To turn the gripper of a delta robot, a sliding shaft runs from a drive joint on the base to a joint on the moving platform, whose centres vary from 602 to 1,073 mm apart. This is the inner, lower member: it sits in the lower joint's fork from 24 mm above that joint's centre, held by a 6 mm cross pin 34 from the centre, and slides in a bronze bush that lies 519 to 554 from the upper joint's centre, below a tube of 17 bore that is open inside from 37, just below the upper fork's cross pin. Its upper end carries a stop, 10 long, held by an M5 screw. It passes 35 N m at peak, is thrown about at 3 g and gets wet; fork and bush can be broached to suit. Annual need: 60.

The shaft must pass torque while it slides, so I use stock hexagon bar, 14 across flats. It needs no splines and drives both fork and bush by its flats. It fits the 17 bore, as it measures 16.2 across its corners.

In 6061-T6 it weighs 0.24 kg; steel would be 0.7 kg on a fast platform. Even if the whole peak passed the pin hole, the shear there is 35,000 / (π x 14³ / 16 - 6 x 14² / 6) = 102 MPa, against about 160 at yield.

The length is 1,073 - 24 - 519 = 530. At full reach the bar still fills the bush, and closed it ends 48 from the upper joint. Its stop then reaches to 38, and clears the upper fork's pin by 1, so the bar must not be longer.

It is sawn, reamed 6 for the pin 10 from its lower end and tapped M5, 13 deep, at the other. Food-grade grease in the bush protects the sliding flats.

The part in FreeCAD (millimetres):

```python
"""Telescope shaft. Its lower end lies on z = 0, 24 above the lower joint's centre, and Z runs up along it. The fork drives it by its flats; the pin only keeps it in."""

import math

import FreeCAD as App
import Part
from FreeCAD import Vector

Y = Vector(0, 1, 0)
Z = Vector(0, 0, 1)
PITCH = {5: 0.8}  # ISO metric
FORK_NEAR = 22
FORK_PIN = 34
CROSS_PIN_D = 6
SHAFT_AF = 14
SHAFT_L = 530


def tap_drill(d):
    return round(d - PITCH[d] + 0.001, 1)


def drill_depth(d, depth):
    """How deep the full diameter of the drill goes."""
    return depth + 3 * PITCH[d]


def tapped_bore(at, along, d, depth):
    """The room of a tapped hole; it ends in the drill's point."""
    core, deep = tap_drill(d) / 2, drill_depth(d, depth)
    thread = Part.makeCylinder(d / 2, depth + 1, at - along, along)
    drill = Part.makeCylinder(core, deep, at, along)
    point = Part.makeCone(core, 0, 0.6 * core, at + along * deep, along)
    return thread.multiFuse([drill, point]).removeSplitter()


def through_bore(at, along, d, depth):
    """The room of a through hole."""
    return Part.makeCylinder(d / 2, depth + 1.5, at - along, along)


FORK_SEAT = FORK_NEAR + 2  # where a shaft ends, from the joint's centre


def hex_bar(af, z0, z1):
    r = af / 2 / math.cos(math.radians(30))
    corners = [Vector(r * math.cos(math.radians(a)), r * math.sin(math.radians(a)), z0) for a in range(0, 360, 60)]
    outline = Part.makePolygon(corners + corners[:1])
    return Part.Face(outline).extrude(Vector(0, 0, z1 - z0))


holes = [
    through_bore(Vector(0, SHAFT_AF / 2, FORK_PIN - FORK_SEAT), -Y, CROSS_PIN_D, SHAFT_AF),
    tapped_bore(Vector(0, 0, SHAFT_L), -Z, 5, 13),
]

part = hex_bar(SHAFT_AF, 0, SHAFT_L)
for room in holes:
    part = part.cut(room)

result = part.removeSplitter()
Part.show(result)
```
